- Holds two cable harnesses just inside the rear connector panel of a robot's base, so that their twisting never reaches the connector's contacts.
- Datum: the panel's inner face; u across from its middle, v up from the base's foot.
- The panel offers two M5 threads, at u −2 and 44, v 122.
- Two cushioned clamps, for bundles of 17 and 22 mm, need a level seat at v 146. Their M6 screws stand at u −6 and 36, 87 mm in from the panel. The bundles run square to the panel.
- Above: connector inserts from v 149. Below: nuts of panel fittings, up to v 112.5 with a flat on top.
- Panel and shelf go in together through a window from u −86 to 86 and v 34 to 192.
- Allow a 100 N pull down on a clamp. The clamp screws are reached from above only.
- Dry, indoors. 2,000 a year.

The clamps need a level seat 87 mm behind an upright panel, so one bent angle does the job. It is laser-cut from 3 mm DC01, folded once and zinc-plated; no tool is needed.

The upright leaf lies against the panel on two M5 screws. Its lower edge at v 113 clears the fitting nuts by 0.5 mm, as long as each is left with a flat on top. The bend has a 3 mm inner radius and brings the shelf's upper face to v 146, which leaves 3 mm under the connector inserts.

The shelf is 90 mm wide and ends 99 mm from the panel, 12 mm beyond the clamp screws. Nobody can hold a nut under it, so its two holes take self-clinching M6 nuts.

A 100 N pull at 85 mm gives 8.5 N m. Across the screw line, about 74 mm of metal remains: 8,500 / (74 × 3² / 6) ≈ 77 MPa, well within mild steel.

CAD program (CadQuery, mm):

```python
"""Cable shelf.

x is u, to the right as seen from outside the base, and y is v. z points outward from the panel's outer face, so the datum, its inner face, lies at z = -5.
"""

import cadquery as cq

CLEARANCE = {5: 5.5}
CLINCH = {6: 8.75}  # by thread: hole

PANEL_T = 5
SHELF_T = 3
SHELF_BOLTS = [(u, 122) for u in (-2, 44)]
SHELF_V = 146
SHELF_CLIPS = [(-6, -92), (36, -92)]

top = -PANEL_T
bottom = top - SHELF_T
bend_v, bend_z = SHELF_V - 2 * SHELF_T, bottom - SHELF_T  # the inner radius is one thickness
end = bend_z - 93

piece = (
    cq.Workplane("YZ", origin=(-36, 0, 0))
    .moveTo(113, top)
    .lineTo(bend_v, top)
    .tangentArcPoint((SHELF_V, bend_z), relative=False)
    .lineTo(SHELF_V, end)
    .lineTo(SHELF_V - SHELF_T, end)
    .lineTo(SHELF_V - SHELF_T, bend_z)
    .tangentArcPoint((bend_v, bottom), relative=False)
    .lineTo(113, bottom)
    .close()
    .extrude(90)
)

corner = (
    cq.Workplane("XY", origin=(0, 0, bottom - 1))
    .polyline([(-36, 124), (-12, 113), (-12, 103), (-46, 103), (-46, 124)])
    .close()
    .extrude(SHELF_T + 2)
)
piece = piece.cut(corner)

piece = piece.edges("|Z").edges(">Z").fillet(4)
piece = piece.edges("|Y").edges("<Z").fillet(6)

bolt_holes = (
    cq.Workplane("XY", origin=(0, 0, bottom - 0.5))
    .pushPoints(SHELF_BOLTS)
    .circle(CLEARANCE[5] / 2)
    .extrude(SHELF_T + 1)
)
clinch_holes = (
    cq.Workplane("XZ", origin=(0, SHELF_V + 0.5, 0))
    .pushPoints(SHELF_CLIPS)
    .circle(CLINCH[6] / 2)
    .extrude(SHELF_T + 1)
)

result = piece.cut(bolt_holes).cut(clinch_holes)
```
